A flat belt, 360 mm wide, carries full cartons between two rollers; this part is the shell of either one, needed 120 times a year. The driven one turns at 33.5 rpm and should move the belt at about 0.2 m/s. A cap with a bearing closes each end: its spigot is 102.34 mm in diameter and 13 mm long, and the caps' shoulders stand 382 mm apart. The belt pulls across the roller with up to 1,500 N and has no side guides, so it must be kept in the middle. The conveyor is wiped down damp.

The speed gives the diameter: π × 108 mm × 33.5 / 60 = 189 mm/s. A 108 mm round tube of 304 with a 3 mm wall is a stock shape close to that, and needs only the lathe.

The belt is steered by a crown. The middle half of the length stays cylindrical, and each outer quarter tapers by 0.5 mm in radius, so a belt that wanders is led back.

Drawn tube isn't round enough for the caps. Each end is therefore bored to 102.4 mm, 14 mm deep, which takes the 13 mm spigot with 1 mm to spare. The caps are then welded in.

Strength is ample: 1,500 × 382 / 8 / 25,280 = 3 MPa. The wall is there to be turned, bored and welded; at its ends it is still 2.3 mm thick.

The part in OpenSCAD (millimetres):

```openscad
// Carton roller.

$fn = 192;

roller = 108;
roller_l = 388;
ROLLER_WALL = 3;
ROLLER_CAP_L = 16;
// every roller tapers toward its ends, which keeps the belt in the middle; its bore is skimmed for the caps
CROWN = 0.5;
CROWN_SHARE = 0.25;
ROLLER_SEAT = 0.2;

r = roller / 2;
bore = r - ROLLER_WALL;
length = roller_l - 2 * ROLLER_WALL;
seat = ROLLER_CAP_L - ROLLER_WALL + 1;

// One half of the tube, from its outside to its bore; that end lies on z = 0.
half = [
    [r, CROWN_SHARE * length],
    [r - CROWN, 0],
    [bore + ROLLER_SEAT, 0],
    [bore + ROLLER_SEAT, seat],
    [bore, seat]
];

module tube() {
    rotate_extrude()
        polygon(concat(
            half,
            [for (i = [len(half) - 1 : -1 : 0]) [half[i][0], length - half[i][1]]]
        ));
}

tube();
```
